- Close the open back of a cart's column in front of its basket, so that fingers and goods can't reach cables and steel.
- Datum: heights from the floor; depth from the plane of the column shell's rear edges.
- The column shell's half width at its rear edges, measured outside, is 97 mm at 670, 106 at 710, 131 at 745, 163 at 776. Its wall is 3 mm, so the opening is 3 to 5 mm narrower on each side.
- Below: a flat ABS lid, 202 mm wide at the plane, top at 664. It comes off to the rear together with this part.
- Above: a ring cover, underside at 776, but only from 104 mm either side of the middle outward. Between these the next thing above is the steel ring frame, underside at 807.
- Basket: a cone with its upright axis 228 mm behind the plane, outside radius 212 at 667, widening at 15 degrees. Above about 727 mm it reaches forward through the plane. It lifts out upward and must not rub.
- Two steel tubes, 38 to 78 mm either side of the middle, stand 25 mm ahead of the plane at the top.
- No load but a hand's push. Seen through the basket's holes, so it needs a clean face. 100 a year.

Above 727 mm the basket stands in the very plane that is to be closed, so a flat sheet can't do it. The liner is a flat panel, 2.2 mm thick, with a dish that follows the basket's cone.

Measured level, the dish keeps 2.5 mm off the basket, and its wall is 2 mm thick; square to the cone that is 2.4 and 1.9 mm. At the top it reaches about 24 mm ahead of the plane, and beside the middle, where the steel tubes stand, it leaves 4 mm to them. Because it widens upward with the cone, the basket lifts out without touching.

At the lid the panel is 200 mm wide; from about 680 mm up its outline stays 1 to 2 mm inside the column's outside, so it laps the shell's wall and can't be pushed in. It ends 0.5 mm under the ring cover, so it can be drawn out to the rear. At the bottom a flange, 194 by 12 mm and 2.5 mm thick, is glued on the lid, and both leave as one.

Over the middle 207 mm there is no ring cover. A dish that ended with the panel, at 775.5 mm, would leave the column open there up to the ring frame at 807: two rows of the basket's 8 mm holes would look in, and with the basket lifted out a hand would reach tubes and cables. So the dish goes up to 800 mm, and the cut for the basket's clearance runs on past it. The dish stays 7 mm under the frame, less than the width of a hole, and 4 mm off the tubes. On its way out the liner dips 30 mm to pass under the back of the ring. Above the panel the dish's sides run out to a thin edge, which is rubbed blunt before it is painted.

That shuts the middle only. Beside the dish the ring is open toward the basket, about 30 mm high between its cover and its frame, and with the basket out a hand still gets through there to the cables. So the basket's designer is asked for two M4 x 12 screws through its floor and the lid into threads in the steel arm below, 24 mm either side of the middle and 78 mm behind the plane, where they clear this part's flange; the basket then lifts out only after a tool has been used. Until it has these screws, that way to the cables stays open.

Panel, dish and flange come in one piece from nylon powder, with no forming tool for 100 a year. It is filled and painted, as shoppers see it through the holes.

The part in build123d (millimetres):

```python
"""Column liner. Closes the column in front of the basket. z is the height from the floor; the plane of the column shell's rear edges lies at y = -248, and +y points to the rear"""

import math
from build123d import *

SEAM = 0.4  # gap between two shells
SPLIT_Y = -248
COLUMN = [  # z, radius of the face, half width at the crease, half width at the joint, radius of the crease
    (400, 240, 108, 141, 50), (430, 262, 108, 131, 30), (490, 292, 104, 120, 18), (560, 292, 98, 108, 15), (620, 292, 92, 99, 14),
    (670, 292, 91, 97, 14), (710, 292, 97, 106, 14), (745, 292, 116, 131, 18), (776, 292, 139, 163, 40), (793, 292, 150, 182, 90)]
SUPPORT_Z, SUPPORT_TOP = 545, 664
SUPPORT = [  # z, half width at the joint, at the shoulder and at the back, y of the shoulder and of the back
    (SUPPORT_Z, 111, 98, 79, -226, -198), (585, 104, 93, 78, -220, -189), (610, 101, 93, 79, -212, -167), (628, 101, 95, 80, -203, -136),
    (643, 101, 97, 81, -195, -100), (656, 101, 98, 82, -189, -74), (SUPPORT_TOP, 101, 98, 83, -187, -68)]
RING_Y = -20
RING_BOTTOM = 776
DISH_TOP = 800  # the ring's cover is missing over the middle, so the dish runs on to 7 under the ring frame
BASKET_Z = 667
BASKET_R = 212
BASKET_TAPER = 15
LOW = (Align.CENTER, Align.CENTER, Align.MIN)


def tan(degrees):
    return math.tan(math.radians(degrees))


def basket_r(z):
    return BASKET_R + (z - BASKET_Z) * tan(BASKET_TAPER)


def smooth(rows, step):
    """Rows at even heights, on curves through the given ones that never overshoot them."""
    rates = [[(v - u) / (b[0] - a[0]) for u, v in zip(a, b)] for a, b in zip(rows, rows[1:])]
    slopes = [rates[0], *([2 * p * q / (p + q) if p * q > 0 else 0 for p, q in zip(a, b)] for a, b in zip(rates, rates[1:])), rates[-1]]
    count, out = round((rows[-1][0] - rows[0][0]) / step), []
    for i in range(count + 1):
        z = rows[0][0] + (rows[-1][0] - rows[0][0]) * i / count
        k = min(sum(r[0] <= z for r in rows), len(rows) - 1) - 1
        h = rows[k + 1][0] - rows[k][0]
        t = (z - rows[k][0]) / h
        out.append([(1 + 2 * t) * (1 - t) ** 2 * a + t * (1 - t) ** 2 * h * p + t * t * (3 - 2 * t) * b + t * t * (t - 1) * h * q
                    for a, b, p, q in zip(rows[k], rows[k + 1], slopes[k], slopes[k + 1])])
    return out


def basket_cone(clear, bottom, top):
    """The room that the basket takes, with some clearance."""
    with BuildPart() as body:
        with Locations((0, RING_Y, bottom)):
            Cone(basket_r(bottom) + clear, basket_r(top) + clear, top - bottom, align=LOW, rotation=(0, 0, 90))
    return body.part


rows = [row for row in smooth(COLUMN, 14) if SUPPORT_TOP + 5 < row[0] < RING_BOTTOM - 5]
edge = [(SUPPORT[-1][1] - 1, SUPPORT_TOP), *((joint - 1, z) for z, _, _, joint, _ in rows), (COLUMN[-2][3] - 2, RING_BOTTOM - 0.5)]
with BuildPart() as part:
    with BuildSketch(Plane.XZ.offset(-SPLIT_Y - SEAM)):
        with BuildLine():
            Spline(*edge)
            Polyline((0, SUPPORT_TOP), edge[0])
            Polyline(edge[-1], (0, edge[-1][1]))
            mirror(about=Plane.YZ)
        make_face()
    extrude(amount=-2.2)
    with BuildPart():
        add(basket_cone(4.5, SUPPORT_TOP + 20, DISH_TOP))
        split(bisect_by=Plane.XZ.offset(-SPLIT_Y - 1))
    add(basket_cone(2.5, SUPPORT_TOP + 10, DISH_TOP + 5), mode=Mode.SUBTRACT)
    with Locations((0, SPLIT_Y + SEAM, SUPPORT_TOP)):
        Box(2 * edge[0][0] - 6, 12, 2.5, align=(Align.CENTER, Align.MIN, Align.MIN))

result = part.part
```
